- Carries the belt's plastic track from the top of a conveyor's spiral toward the drive shaft. One stands each side of the chain, 56.2 mm from the centreline.
- Datum: end of the spiral (y = 0), belt surface (z = 0). The shaft is at y = 812.
- Chain pins: level at z = -33 from y = 447 on; before that they follow a crest of 2607 mm radius, 38.6 mm lower at y = 0.
- Track: clips over a 3/16 in edge that lies 10 mm above the pins, and grips 32 mm down. One M6 screw at y = 727, z = -41.
- Slotted cross members, 4.76 mm thick, support it from below and are welded to it: y = 31, seat z = -136; y = 364 and 706, seat z = -92.
- A bracket for the spiral's rail is welded to its side near y = 0, z = -102 to -130.
- Load: cartons 1.1 N/mm, plus chain pull over the crest, 2460 / 2607 = 0.9 N/mm. Allow for all of it on one rail.
- 800 a year.

The track sets the thickness: it clips on a 3/16 in edge, so the rail is 4.76 mm S235 plate, stood on edge. Laser cutting gives the crest's curve without any rolling.

The top edge stays 10 mm above the pins all the way, curved up to y = 447 and straight to the end at y = 762. The rail is 69 mm deep. With the whole load on one rail, the longest span of 342 mm sees 2.0 x 342² / 8 = 29,200 N mm. Over a section modulus of 3780 mm³ that is 8 N/mm².

At the spiral's end a foot, 35 mm long, goes down to z = -136. It stands on the first cross member, which lies lower than the others, and backs the bracket over its full height.

At the second cross member the lower edge is still slightly curved, so a short flat is cut there at z = -92.

The M6 hole is tapped right through. The same rail therefore serves either side of the chain.

CAD program (CadQuery, mm):

```python
"""Head rail. A rail from the spiral to the drive shaft, with a foot on the first cross member; sign is -1, as it runs over a crest."""

from math import atan, cos, pi, sin, sqrt
import cadquery as cq

PLATE = 4.76
PLATE_6 = 6.35
BELT_R, RISE, STATIONS, STATION_ANGLE = 650, 711, 34, 45
INFEED_Z, DISCHARGE_Z = 355, 3454
STATION_DROP = RISE * STATION_ANGLE / 360
SLOPE = atan(RISE / (2 * pi * BELT_R))
RAMP_RISE = (DISCHARGE_Z - INFEED_Z - STATIONS * STATION_DROP) / 2
RAMP_R = RAMP_RISE / (1 - cos(SLOPE))
RAMP_RUN = RAMP_R * sin(SLOPE)
DECK_Z = 33
RAIL_TOP = 10
RAIL_BOTTOM = -59
RAIL_SHORT = 50
TRACK_SCREW_Z, TRACK_SCREWS_AT = -8, {"infeed": 80, "discharge": 280, "return": 80, "dip": 0, "bottom": 400}  # this rail has the one at "discharge", counted from the end of the crest
ARM_Y = 29
ARM_T = PLATE_6
HEAD_Y = 812
HEAD_FALL = -44
CROSS_SCREW_Y = 55
CROSS_Y = (340, 682)

shaft_y = HEAD_Y
sign = -1

end, foot, seat = shaft_y - RAIL_SHORT, ARM_Y + ARM_T, RAIL_BOTTOM - DECK_Z + HEAD_FALL


def edge(z, start):
    r = RAMP_R - sign * z
    return [(y, z - DECK_Z + sign * (r - sqrt(r ** 2 - (RAMP_RUN - y) ** 2))) for y in (start, RAMP_RUN / 2, RAMP_RUN)]


top, bottom = edge(RAIL_TOP, 0), edge(RAIL_BOTTOM, foot)
rail = (
    cq.Workplane("YZ")
    .moveTo(*top[0])
    .threePointArc(top[1], top[2])
    .lineTo(end, top[2][1])
    .lineTo(end, bottom[2][1])
    .lineTo(*bottom[2])
    .threePointArc(bottom[1], bottom[0])
    .lineTo(foot, seat)
    .lineTo(0, seat)
    .close()
    .extrude(PLATE / 2, both=True)
)

# seat on the second cross member
cross_seat = (
    cq.Workplane("YZ")
    .center(CROSS_Y[0] + CROSS_SCREW_Y - ARM_Y - PLATE / 2, bottom[2][1] - PLATE / 2)
    .rect(2 * PLATE, PLATE)
    .extrude(PLATE, both=True)
)

# Tapped for a track's screws
track_hole = (
    cq.Workplane("YZ")
    .center(RAMP_RUN + TRACK_SCREWS_AT["discharge"], TRACK_SCREW_Z - DECK_Z)
    .circle(6 / 2)
    .extrude(PLATE, both=True)
)

result = rail.cut(cross_seat).cut(track_hole)
```
